Everything in a 5.6 kg bench spectrophotometer stands on this part. Positions are in mm: x right and y rearward from the middle, heights from the bench.

- Feet, 20 high: (±133, ±122).
- Optical box, height 62: (44, -104), (128, -100), (124, -48). It must stay in line with the lamps.
- Lamp plate, height 57: (100, 31), (67, 98), (133, 98).
- Sample chamber, height 52: (-70.5 ± 32, -92 ± 28). Spills leave it at (-59, -92) and must miss live parts. Its ball plunger, at (-76, -92), is set with a screwdriver from below.
- Supplies, height 28: (-100 ± 37, 75 ± 31) and (18 ± 25, 78 ± 40).
- Main board, height 30.2: (-86 ± 52, -2 ± 27).
- Rear panel, height 74: x -98, 22, 142; y 150.2.
- Shell: 363 × 313 inside at height 74; its sides lean inward by 6°; side screws, square to them, at height 81, y ±100.
- Front plate: 100 wide, middle at x -69, from height 48.
- Cooling air enters from below; an earth lead connects here.
- 2,000 a year.

The optical box and the lamps must stay in line, so their supports belong to one piece. At 2,000 a year a die casting in A380 pays, and it saves fitting and levelling eleven separate pillars.

The pillars are cast in place: three for the box, three for the lamp plate, four for the chamber and one for the drain. Their tops are faced in one set-up, which makes the heights agree. Each is cored from below to a wall of about 3 mm, like the rest of the casting, under a 6 mm top. Ten of these tops take a screw.

The drain pillar's top has an 8 mm hole instead. A spill runs down inside it to the bench, clear of the boards.

Low bosses carry the supplies and the main board. Fourteen slots, 4 mm wide, let air in beneath the left-hand supply and the main board. The flange clears the shell by 0.3 mm a side at its top edge, and four upright lugs take the shell's screws. The front is cut away for the front plate. The earth lead has its own tapped boss. The casting is powder-coated, with the earth boss's top, the pillars' tops and the threads masked: the earth lead's ring must lie on bare metal, since the coating insulates.

CAD program (CadQuery, mm):

```python
"""Base."""

import math
import cadquery as cq

REAR = (0, 1, 0)


def sin(angle):
    return math.sin(math.radians(angle))


def cos(angle):
    return math.cos(math.radians(angle))


def tan(angle):
    return math.tan(math.radians(angle))


def lifted(point, z):
    return cq.Vector(point) + cq.Vector(0, 0, z)


def grid(centre, dx, dy):
    return [cq.Vector(centre) + cq.Vector(i * dx / 2, j * dy / 2) for j in (-1, 1) for i in (-1, 1)]


SHELL_W = 370
SHELL_D = 320
SHELL_Z = 70
WALL = 3
LEAN = 6
FOOT_H, FEET = 20, grid((0, 0), 266, 244)
TUB, TUB_R, STEP_Z, STEP_OUT, STEP_R = (308, 274), 7, 46, 9.5, 13
FLOOR_Z = FOOT_H + WALL
FLANGE_Z = 74
BOSS_Z = 30.2
SUPPLY_Z = 28
FACIA_X = -69
FACIA = (100, 32, 16)
SIDE_SCREW_Z, SIDE_SCREW_Y = 81, 100
SIDE_SCREWS = [cq.Plane((s * (SHELL_W / 2 - (SIDE_SCREW_Z - SHELL_Z) * tan(LEAN)), y, SIDE_SCREW_Z), REAR, (s * cos(LEAN), 0, sin(LEAN)))
               for s in (-1, 1) for y in (-SIDE_SCREW_Y, SIDE_SCREW_Y)]
BACK_X = 22
BACK_AT = cq.Vector(BACK_X, SHELL_D / 2 - WALL - 0.8)
BACK_SCREWS = [cq.Vector(x, -6) for x in (-120, 0, 120)]
SUPPLY_AT = cq.Vector(-100, 75)
SUPPLY_HOLES = (74, 62)
ARC_SUPPLY_AT = cq.Vector(18, 78)
ARC_SUPPLY_HOLES = (50, 80)
SUPPLY_SCREWS = grid(SUPPLY_AT, *SUPPLY_HOLES) + grid(ARC_SUPPLY_AT, *ARC_SUPPLY_HOLES)
MAIN_AT = cq.Vector(-86, -2)
MAIN_HOLES = (104, 54)
EARTH_AT = cq.Vector(-30, 122)
BEAM_Y = -92
CHAMBER_AT = cq.Vector(-70.5, BEAM_Y)
CHAMBER_Z = 52
CHAMBER_SCREWS = grid((0, 0), 64, 56)
DRAIN_AT, DRAIN_D = cq.Vector(-59, BEAM_Y), 8  # spills leave by a hollow pillar
ROD_X = -76
CROSS = cq.Vector(100, BEAM_Y)
LEG_Z = 62
LEGS = [cq.Vector(44, -104), cq.Vector(128, -100), cq.Vector(124, -48)]
SOURCE_AT = cq.Vector(CROSS.x, 89)
LAMP_Z = 57
HOUSE_AT = SOURCE_AT - cq.Vector(0, 25)
LAMP_SCREWS = [HOUSE_AT + cq.Vector(p) for p in ((0, -33), (-33, 34), (33, 34))]
PILLARS = [(p, LEG_Z) for p in LEGS] + [(CHAMBER_AT + p, CHAMBER_Z) for p in CHAMBER_SCREWS] + [(p, LAMP_Z) for p in LAMP_SCREWS] + [(DRAIN_AT, CHAMBER_Z)]


def outline(width, depth, radius):
    sketch = cq.Sketch().rect(width, depth)
    return sketch.vertices().fillet(radius).reset() if radius else sketch


def block(centre, z, size, height, radius=0, draft=0):
    """A prism from z, upward or downward, that narrows by its draft."""
    inset = abs(height) * tan(draft)
    start = outline(size[0], size[1], radius)
    end = outline(size[0] - 2 * inset, size[1] - 2 * inset, radius - inset if radius else 0)
    return (
        cq.Workplane("XY", origin=lifted(centre, z).toTuple())
        .placeSketch(start, end.moved(cq.Location(cq.Vector(0, 0, height))))
        .loft(ruled=True)
    )


def boss(centre, z, tip, d, draft=1.5):
    """A drafted boss from z to its tip, which is d across."""
    root = d + 2 * abs(tip - z) * tan(draft)
    return cq.Solid.makeCone(root / 2, d / 2, abs(tip - z), lifted(centre, z), cq.Vector(0, 0, tip - z))


def tub_body(inset=0):
    """The stepped tub's outside or, inset, its room."""
    step = (
        block((0, 0), FLANGE_Z, [v + 2 * (STEP_OUT + 0.5 - inset) for v in TUB], STEP_Z + inset - FLANGE_Z, TUB_R + STEP_OUT + 0.5 - inset, 2)
        .edges("<Z")
        .fillet(STEP_R - inset)
        .union(block((0, 0), STEP_Z + 10, [v + 2 * (1.3 - inset) for v in TUB], FOOT_H + inset - STEP_Z - 10, TUB_R + 1.3 - inset, 2))
    )
    if inset:
        step = step.edges("<Z").fillet(1.5)
    return step


def pillar_cores():
    return [boss(p, FOOT_H, z - 6, 9.4, 2) for p, z in PILLARS]


def base_windows():
    """The bay for the sample chamber, the way to its ball plunger, and the air inlets."""
    vents = [block(c + cq.Vector(9 * k, 0), FOOT_H, (4, 36), WALL, 1.9, -3) for c in (SUPPLY_AT, MAIN_AT) for k in range(-3, 4)]
    return [block((FACIA_X, -SHELL_D / 2), STEP_Z, (FACIA[0] + 0.6, 54), 30, draft=-1), boss((ROD_X, BEAM_Y), FLOOR_Z, FOOT_H, 8), *vents]


def base_casting():
    inner = WALL / cos(LEAN) + (FLANGE_Z - WALL - SHELL_Z) * tan(LEAN)
    base = tub_body().union(block((0, 0), FLANGE_Z - WALL, (SHELL_W - 2 * inner - 1.2, SHELL_D - 2 * inner - 1.2), WALL, 5))
    for side in SIDE_SCREWS:
        base = base.union(block((math.copysign(SHELL_W / 2 - inner - 4, side.origin.x), side.origin.y), FLANGE_Z - WALL, (8, 18), 16, draft=LEAN))
    base = base.cut(tub_body(WALL))
    bosses = [boss(p, FLOOR_Z, z, 15.4, 2) for p, z in PILLARS]
    bosses += [boss(p, FLOOR_Z, z, 7, 3) for points, z in ((SUPPLY_SCREWS, SUPPLY_Z), (grid(MAIN_AT, *MAIN_HOLES), BOSS_Z)) for p in points]
    bosses += [boss(p, FLOOR_Z, BOSS_Z - 2, 10, 3) for p in FEET + [EARTH_AT]]
    for solid in bosses:
        base = base.union(solid)
    for solid in pillar_cores() + base_windows():
        base = base.cut(solid)
    return base


base = base_casting()
for points, d in (([p for p, z in PILLARS[3:-1]] + [EARTH_AT], 4), (LEGS, 4.5), (FEET, 5), (grid(MAIN_AT, *MAIN_HOLES), 3),
                  (SUPPLY_SCREWS + [BACK_AT + p for p in BACK_SCREWS], 3.4), ([DRAIN_AT], DRAIN_D)):
    base = base.cut(cq.Workplane("XY").pushPoints([(p.x, p.y) for p in points]).circle(d / 2).extrude(2 * FLANGE_Z))
for side in SIDE_SCREWS:
    base = base.cut(cq.Workplane(side).circle(1.5).extrude(-12))

result = base
```
